At the back right corner of a kitchen counter, a leg has to join four rails and two thin panels and carry up to 500 N from the worktop, in a room that is steamy and often mopped; the workshop needs 300 a year. A foot plugs into its lower end 25 mm above the floor and an elbow into its top at 848.8 mm, both made for a 40 mm square bar with an 18 mm rounded outer corner and a 37.6 mm bore, with 4 mm rivets on the front face (45 mm up, 27.5 mm from the inner corner edge) and on the outer side face (838.8 mm up, 12.5 mm from the front face). Rail cleats, each on two 3.2 mm rivets 10 mm apart in height and 24.8 mm from the inner edge, centre at 123.3 and 821.7 mm on the front face and at 123.3 and 816.1 mm on the inward face, and each of these faces also holds the edge of a 1.2 mm panel about 14 mm from that edge.

Two panels meet here at right angles, so the section has two slots, one in each inner face. Each is 1.6 mm wide, 5.5 mm deep and flared at the mouth. Extruding them in 6063-T6 costs no extra work per leg, where separate panel strips would need riveting.

The bar has 1.2 mm walls, is sawn to 823.8 mm, drilled in a jig and anodised 15 µm against the damp. Eight 3.3 mm holes take the cleats. If the whole 500 N came onto one cleat, each of its two rivets would carry 250 N in direct shear, and up to about 670 N with the twist from the cleat's offset tongue, against about 750 N rated.

The cleat holes lie 24.8 mm from the inner edge. The slot's lining ends at about 16 mm, which leaves room for the rivets' tails. Two 4.2 mm holes lock foot and elbow; the upper one is only 10 mm from the end, where the elbow's rivet sits.

The model, in CadQuery:

```python
"""Right rear leg, lying along x: the floor is at x = 0 and up is -x. The inner edge is on the x axis, the front face
on y = 0 and the inward face on z = 0. It is drawn as the left leg, with up along +x, and then mirrored."""

import cadquery as cq

SIDES = (-1, 1)
COUNTER_HEIGHT, LEG_ROOM, LEG_END = 850, 95, 25  # above the floor
BAR, NOSE = 40, 18
WALL = 1.2
SLOT = 1.6
SLOT_DEPTH = 5.5
FLARE = 0.8
TUBE_DEPTH = 25
BOARD = 15
LAMINATE = 3
SEAL = 3
RIVET_HOLE = 3.3
LARGE_RIVET_HOLE = 4.2
CLEAT_LENGTH = 21
CLEAT_HOLE = 14
CLEAT_PITCH = 10
LOCK_HOLE = 20  # from a bar's end to the rivet through its cleat or tenon
FITTING = 3  # thickness of the cleats
SHORT_TENON_HOLE = 10
SILL_Z, RAIL_Z, UPSTAND_Z = LEG_ROOM + BAR, COUNTER_HEIGHT - BAR, COUNTER_HEIGHT - WALL
BOARD_Z = UPSTAND_Z - SEAL - LAMINATE - BOARD
PANEL_SEAT = BAR - TUBE_DEPTH  # from a bar's inner corner to the panel's outer face
FACE_MID = BAR - TUBE_DEPTH / 2
CLEAT_SEAT = WALL + CLEAT_HOLE  # from a tube's riveted side to the rivets in its cleat's base
CLEAT_LEVEL = WALL + CLEAT_LENGTH / 2  # from a rail's top, or the worktop side rail's underside, to the middle of its cleat


def drill(bar, plane, spots, diameter=RIVET_HOLE, height=0):
    """Holes through the one wall at each spot."""
    holes = (
        cq.Workplane(plane)
        .workplane(offset=height)
        .pushPoints(spots)
        .circle(diameter / 2)
        .extrude(1.25 * FITTING, both=True)
    )
    return bar.cut(holes)


def pair(pitch, middle=0):
    return [middle + side * pitch / 2 for side in SIDES]


def nosed_bar(start, end, inset=0):
    return (
        cq.Workplane("YZ", origin=(start, 0, 0))
        .moveTo(inset, inset)
        .lineTo(BAR - inset, inset)
        .lineTo(BAR - inset, BAR - NOSE)
        .tangentArcPoint((BAR - NOSE, BAR - inset), relative=False)
        .lineTo(inset, BAR - inset)
        .close()
        .extrude(end - start)
    )


def frame_bar(start, end):
    """Hollow bar with a flared slot for each panel that it holds."""
    length = end - start
    middle = PANEL_SEAT - SLOT / 2
    bar = nosed_bar(start, end).cut(nosed_bar(start, end, WALL))
    # in the faces y = 0 and z = 0
    for origin, inward in (
        ((start, 0, middle), (0, 1, 0)),
        ((start, middle, 0), (0, 0, 1)),
    ):
        plane = cq.Plane(origin=origin, xDir=inward, normal=(1, 0, 0))
        depth = SLOT_DEPTH + WALL
        channel = cq.Workplane(plane).center(depth / 2, 0).rect(depth, SLOT + 2 * WALL).extrude(length)
        slot = cq.Workplane(plane).center(SLOT_DEPTH / 2, 0).rect(SLOT_DEPTH, SLOT).extrude(length)
        flare = cq.Workplane(plane).polygon(4, SLOT + 2 * FLARE).extrude(length)
        bar = bar.union(channel).cut(slot).cut(flare)
    return bar


def drill_rests(bar, plane, levels):
    """Pairs of holes in an inner face of a leg, for the cleats of the rails."""
    return drill(bar, plane, [(x, BAR - CLEAT_SEAT) for level in levels for x in pair(CLEAT_PITCH, level)])


def drill_tenons(bar, plane, stations, outer=False):
    """A hole in an inner or an outer face of a frame bar, for the rivet that locks a tenon."""
    across, height = (BAR - FACE_MID, BAR) if outer else (FACE_MID, 0)
    return drill(bar, plane, [(x, across) for x in stations], LARGE_RIVET_HOLE, height)


def make_left_rear_leg():
    leg = frame_bar(LEG_END, UPSTAND_Z)
    leg = drill_tenons(leg, "XZ", [LEG_END + LOCK_HOLE])
    leg = drill_tenons(leg, "XY", [UPSTAND_Z - SHORT_TENON_HOLE], outer=True)
    leg = drill_rests(leg, "XZ", [SILL_Z - CLEAT_LEVEL, RAIL_Z + CLEAT_LEVEL])
    leg = drill_rests(leg, "XY", [SILL_Z - CLEAT_LEVEL, BOARD_Z - CLEAT_LEVEL])
    return leg


result = make_left_rear_leg().mirror("YZ")
```
